Please design the fixed half of an end stop for a lift arm's shoulder. It stands on the face of a 13 mm thick aluminium column and reaches into a groove of the arm's turning hub. Datum: the shoulder axis and the column's face.

The groove lies between radii 43 and 55 mm. It begins 11 mm from the face and ends at 21 mm. A 13 mm polyurethane buffer closes each end, centred on radius 49. At each end of the working range a buffer's face comes to 30 degrees from the block's middle; contact is wanted 2 degrees later.

A reducer's nose of 43 mm radius rises 10 mm from the face inside the block. Its M5 threads break through the column at radius 48, at 0 and 36 degrees either side of the block's middle. The drive can push with 229 N m. One per robot, 150 a year; greasy dust, no water.

229 N m at radius 49 is 4.7 kN along the arc, so the fixing matters more than the block. Two 5 mm dowels take the blow, at about 120 MPa in shear on average. But the push comes in at the block's end, 28 degrees round, so its line passes 6.3 mm from the dowels' middle and twists the block: the nearer dowel carries about 3.7 kN, or 190 MPa. That is near the yield of soft pins, so the dowels must be hardened. They press into the column and slip into reamed holes in the block.

The buffers push about 15 mm above the column and try to tip the block. Two M4 screws hold it down. The push also points outward, so the block tips over its outer edge and each screw must hold about 2.6 kN; an M4 of class 8.8, fully tightened, clamps with about 4 kN. Dowels sit at 9 degrees and screws at 18 degrees from the middle, which keeps all four clear of the reducer's threads.

The block is a piece of a ring, 11 mm wide and 20 mm high, milled from 6061. It has 0.5 mm of play to each side of the groove and to the reducer's nose, and 1 mm at the groove's floor. Its ends lie at 28 degrees and are radial, so they meet the buffers squarely. The screw heads are sunk 4.5 mm to stay below the top.

The part in CadQuery (millimetres):

```python
"""Stop block. Ends the lift both ways, inside the hub of the lower beam; its dowels take the blow"""

import math
import cadquery as cq


def sin(angle):
    return math.sin(math.radians(angle))


def cos(angle):
    return math.cos(math.radians(angle))


def on_arc(radius, angles):
    return [(radius * cos(angle), radius * sin(angle)) for angle in angles]


CLEAR = {3: 3.4, 4: 4.5, 5: 5.5, 6: 6.6, 8: 9.0}
SHAFT_DOWEL_SLIP = 5.03
STOP_BLOCK_HALF = 28
STOP_BLOCK_R = 49
STOP_BLOCK_WIDTH = 11
STOP_BLOCK_THICK = 20
STOP_BLOCK_SINK = 4.5
STOP_BLOCK_SCREWS, STOP_BLOCK_DOWELS = (-18, 18), (-9, 9)  # degrees from its middle, between the reducer's screws

inner, outer = (STOP_BLOCK_R + side * STOP_BLOCK_WIDTH / 2 for side in (-1, 1))
screws, dowels = (on_arc(STOP_BLOCK_R, angles) for angles in (STOP_BLOCK_SCREWS, STOP_BLOCK_DOWELS))
inner_start, inner_middle, inner_end = on_arc(inner, (-STOP_BLOCK_HALF, 0, STOP_BLOCK_HALF))
outer_start, outer_middle, outer_end = on_arc(outer, (STOP_BLOCK_HALF, 0, -STOP_BLOCK_HALF))

result = (
    cq.Workplane("XY")
    .moveTo(*inner_start)
    .threePointArc(inner_middle, inner_end)
    .lineTo(*outer_start)
    .threePointArc(outer_middle, outer_end)
    .close()
    .extrude(STOP_BLOCK_THICK)
    .faces(">Z")
    .workplane(origin=(0, 0, STOP_BLOCK_THICK))
    .pushPoints(screws)
    .cboreHole(CLEAR[4], 7.5, STOP_BLOCK_SINK)
    .faces(">Z")
    .workplane(origin=(0, 0, STOP_BLOCK_THICK))
    .pushPoints(dowels)
    .hole(SHAFT_DOWEL_SLIP)
)
```
